This body carries a servo motor on its machine and takes heat from the stator to the mounting face. Measured back from that face, a 32 x 9 mm bearing starts at 5.3 mm, a stator 52.06 to 52.14 mm across runs from 31 to 107 mm, its winding from 24 mm, and the end bell joins at 121 mm with a 51.98 mm spigot, an O-ring, four M2.5 screws at (±26.6, ±14.8) and a 2.5 mm dowel at (14.2, -26.3). The stator has a notch 2.7 wide and 1.4 deep at the top, which must set its angle. The machine has a 38.1 mm pilot bore and four M5 bolts on a 66.68 mm circle, and the body must stay within 58 mm square. The bearing brings 175 N across and 47 N forward, or 13 N back when the shaft end is pushed, and may have no end play; torque peaks at 4.8 N m. We need 20,000 a year.

Flange and jacket are one A380 die casting, so heat crosses no joint between them. The stator bore is turned first, and the flange end is then turned on a mandrel in that bore, which keeps pilot, bearing and stator in line.

The jacket is 57.2 mm across over a 52 mm bore, a 2.6 mm wall. Four flats thicken it to 3 mm or more, and the corner channels between them leave room for the M5 heads.

The bearing seat is 32.02 mm, a slip fit for retaining compound. In front of it, a 34.6 mm groove has a wall sloped at 15 degrees. A bevelled snap ring spreads along that slope and wedges the bearing against its 29 mm shoulder, which removes the end play.

A reamed hole through the top wall, 89 mm back, takes a 2.5 mm dowel for the stator's notch. The rear bore has a 0.5 mm lead-in for the O-ring.

CAD program (CadQuery, mm):

```python
"""Housing. The mounting face is z = 0, with +z toward the shaft end and +y up, so places behind the face are negative."""

import math
import cadquery as cq

FRAME = 58
RIB = 34  # width of the flat on each side, between the corner channels
RIB_DRAFT = 2
RIB_EDGE = 1.5
CAST_STOCK = 0.5  # left on cast faces that are machined
CAST_FILLET = 1
LEAD_IN = 0.5
EDGE_BREAK = 0.3
PITCH = {2: 0.4, 2.5: 0.45, 3: 0.5}  # ISO metric coarse
DRILL_POINT = 140
HOUSING_L = 121
FLANGE_T = 7
FLANGE_CORNER, FLANGE_EDGE = 3.5, 0.8
FLANGE_DRAFT = 1
FACE_STOCK = 0.8
PILOT_D, PILOT_H = 38.1, 1.5
BOLT_CIRCLE, BOLT_HOLE, BOLT_SINK = 66.68, 5.1, 6.2
JACKET_D, JACKET_AT, JACKET_EDGE = 57.2, -24, 4  # the round wall over the stator, which floors the channels
CHANNEL_ROOT = 3
CORE_DRAFT, ROOM_DRAFT = 0.5, 1.5
FRONT_ROOM_D, FRONT_ROOM_AT, FRONT_WALL = 47.8, -29, 4.5
FRONT_BOSS_D, FRONT_BOSS_AT, FRONT_SHOULDER_D = 39, -17, 29
DOWEL_D = 2.5
DOWEL_PRESS = 0.02
DOWEL_DRILL = 2.3
STATOR_PIN_L = 4
STATOR_PIN_AT = -89
BELL_PIN = (14.2, -26.3)
BELL_PIN_IN = 3.5
DOWEL_HOLE = DOWEL_D - DOWEL_PRESS
FRONT_D = 32
FRONT_W = 9
FRONT_BEARING_AT = -5.3
SEAT_PLAY = 0.02  # the front outer ring is bonded in a G6 seat, which leaves its balls their clearance
FRONT_SEAT = FRONT_D + SEAT_PLAY
SNAP_T = 1.2
SNAP_BEVEL, SNAP_BEVEL_D, SNAP_GROOVE_D, SNAP_RELIEF = 15, 30.8, 34.6, 0.2
STATOR_AT = -31
STATOR_D = 52
BELL_SCREW_X, BELL_SCREW_Y = 26.6, 14.8  # their axes pass 1.2 outside the end bell's round body, 58.4 across, for a straight driver
SCREW_D = 2.5
SCREW_TAP = 6.5
SCREW_DRILL = 8


def slope(degrees):
    return math.tan(math.radians(degrees))


def polar(radius, degrees):
    return radius * math.cos(math.radians(degrees)), radius * math.sin(math.radians(degrees))


def four(x, y):
    return [(x, y), (-x, y), (-x, -y), (x, -y)]


def turned(*corners):
    """Revolves an outline of (diameter, z) corners about z."""
    return cq.Workplane("XZ").polyline([(d / 2, z) for d, z in corners]).close().revolve(360, (0, 0, 0), (0, 1, 0))


def tapped(d, thread, depth):
    """A blind tapped hole from z = 0 down: the thread, the rest of the tap drill, and its point."""
    core = d - PITCH[d]
    return turned((0, 0), (d, 0), (d, -thread), (core, -thread), (core, -depth), (0, -depth - core / 2 / slope(DRILL_POINT / 2)))


def drilled(d, depth):
    """A blind hole from z = 0 down, with the drill's point."""
    return turned((0, 0), (d, 0), (d, -depth), (0, -depth - d / 2 / slope(DRILL_POINT / 2)))


def snap_face(d):
    """Where the snap ring's bevel, and the groove's wall that it bears on, lie at a diameter."""
    return FRONT_BEARING_AT + SNAP_T - (d - SNAP_BEVEL_D) / 2 * slope(SNAP_BEVEL)


def off_axis(edge):
    return math.hypot(edge.Center().x, edge.Center().y)


def on_diagonal(edge):
    return abs(abs(edge.Center().x) - abs(edge.Center().y)) < 0.01


BOLTS = [polar(BOLT_CIRCLE / 2, 45 + 90 * k) for k in range(4)]
BELL_SCREWS = four(BELL_SCREW_X, BELL_SCREW_Y)


def ribs(length):
    """The four flats of the body, with drafted flanks and rounded edges, and a channel at each corner for the mounting bolts."""
    half, side = FRAME / 2, RIB / 2
    root = (side + half * slope(RIB_DRAFT)) / (1 + slope(RIB_DRAFT))  # where the flanks of two ribs meet
    return (
        cq.Workplane("XY")
        .polyline([(side, half), (-side, half), (-root, root), (-half, side), (-half, -side), (-root, -root),
                   (-side, -half), (side, -half), (root, -root), (half, -side), (half, side), (root, root)])
        .close()
        .extrude(-length)
        .edges("|Z").filter(lambda e: not on_diagonal(e)).fillet(RIB_EDGE)
        .edges("|Z").filter(on_diagonal).fillet(CHANNEL_ROOT)
    )


def housing_casting():
    half, rear = FRAME / 2, -HOUSING_L - CAST_STOCK
    # flange; its back is drafted toward both sides
    flange = (
        cq.Workplane("XZ")
        .polyline([(-half, FACE_STOCK), (-half, -FLANGE_T), (0, -FLANGE_T - half * slope(FLANGE_DRAFT)), (half, -FLANGE_T), (half, FACE_STOCK)])
        .close()
        .extrude(half, both=True)
        .edges("|Z").fillet(FLANGE_CORNER)
        .edges().filter(lambda e: e.BoundingBox().zmax < 1 - FLANGE_T and off_axis(e) > half - 1).fillet(FLANGE_EDGE)
    )
    jacket = (
        cq.Workplane("XY", origin=(0, 0, JACKET_AT))
        .circle(JACKET_D / 2)
        .extrude(rear - JACKET_AT)
        .edges(">Z").fillet(JACKET_EDGE)
    )
    casting = flange.union(ribs(-rear)).union(jacket)
    # creases between the jacket and the ribs
    casting = casting.edges("|Z").filter(lambda e: abs(off_axis(e) - JACKET_D / 2) < 0.01).fillet(CAST_FILLET)
    pilot = cq.Workplane("XY").circle(PILOT_D / 2 + CAST_STOCK).extrude(PILOT_H + CAST_STOCK)
    return casting.union(pilot).cut(housing_room())


def housing_room():
    """The cored inside: stator bore, room for the front end turns, and the bearing boss."""
    rear, front, seat = -HOUSING_L - CAST_STOCK, PILOT_H + CAST_STOCK, FRONT_BEARING_AT - FRONT_W
    mouth = STATOR_D - 2 * EDGE_BREAK
    room = turned((0, rear), (mouth, rear),
                  (mouth - 2 * (FRONT_ROOM_AT - rear) * slope(CORE_DRAFT), FRONT_ROOM_AT), (FRONT_ROOM_D, FRONT_ROOM_AT),
                  (FRONT_ROOM_D + 2 * (FRONT_ROOM_AT + FRONT_WALL) * slope(ROOM_DRAFT), -FRONT_WALL),
                  (FRONT_BOSS_D - 2 * (FRONT_BOSS_AT + FRONT_WALL) * slope(ROOM_DRAFT), -FRONT_WALL), (FRONT_BOSS_D, FRONT_BOSS_AT),
                  (FRONT_SHOULDER_D - 3 * CAST_STOCK, FRONT_BOSS_AT), (FRONT_SHOULDER_D - 2 * CAST_STOCK, seat + CAST_STOCK),
                  (FRONT_D - 3 * CAST_STOCK, seat + CAST_STOCK), (FRONT_D - CAST_STOCK, front), (0, front))
    return room.edges("%CIRCLE").filter(lambda e: abs(e.Center().z + FRONT_WALL) < 0.01).fillet(CAST_FILLET)


seat, groove = FRONT_BEARING_AT - FRONT_W, FRONT_BEARING_AT - SNAP_RELIEF
housing = housing_casting()

# mounting face, pilot, bearing seat and ring groove
housing = housing.cut(
    turned((2 * FRAME, 0), (PILOT_D, 0), (PILOT_D, PILOT_H - EDGE_BREAK), (PILOT_D - 2 * EDGE_BREAK, PILOT_H),
           (FRONT_SEAT + 2 * EDGE_BREAK, PILOT_H), (FRONT_SEAT, PILOT_H - EDGE_BREAK), (FRONT_SEAT, snap_face(FRONT_SEAT)), (SNAP_GROOVE_D, snap_face(SNAP_GROOVE_D)),
           (SNAP_GROOVE_D, groove), (FRONT_SEAT, groove), (FRONT_SEAT, seat), (FRONT_SHOULDER_D, seat),
           (FRONT_SHOULDER_D, FRONT_BOSS_AT - 1), (0, FRONT_BOSS_AT - 1), (0, 2 * PILOT_H), (2 * FRAME, 2 * PILOT_H))
)

# rear face and stator bore, with a lead-in for the O-ring
housing = housing.cut(
    turned((2 * FRAME, -HOUSING_L), (STATOR_D + 2 * LEAD_IN, -HOUSING_L), (STATOR_D, -HOUSING_L + 2 * LEAD_IN), (STATOR_D, STATOR_AT),
           (0, STATOR_AT), (0, -HOUSING_L - 1), (2 * FRAME, -HOUSING_L - 1))
)

housing = (
    housing.copyWorkplane(cq.Workplane("XY"))
    .pushPoints(BOLTS)
    .cskHole(BOLT_HOLE, BOLT_SINK, 90, depth=FLANGE_T + 1)
)

screw_hole = tapped(SCREW_D, SCREW_TAP, SCREW_DRILL).rotate((0, 0, 0), (1, 0, 0), 180)
for x, y in BELL_SCREWS:
    housing = housing.cut(screw_hole.translate((x, y, -HOUSING_L)))

# reamed holes for the two dowels
bell_pin_drill = drilled(DOWEL_DRILL, BELL_PIN_IN + 1).rotate((0, 0, 0), (1, 0, 0), 180)
housing = housing.cut(bell_pin_drill.translate((*BELL_PIN, -HOUSING_L)))
housing = housing.cut(cq.Workplane("XY", origin=(*BELL_PIN, -HOUSING_L)).circle(DOWEL_HOLE / 2).extrude(BELL_PIN_IN))
housing = housing.cut(cq.Workplane("XZ", origin=(0, FRAME / 2, STATOR_PIN_AT)).circle(DOWEL_HOLE / 2).extrude(STATOR_PIN_L))

result = housing
```
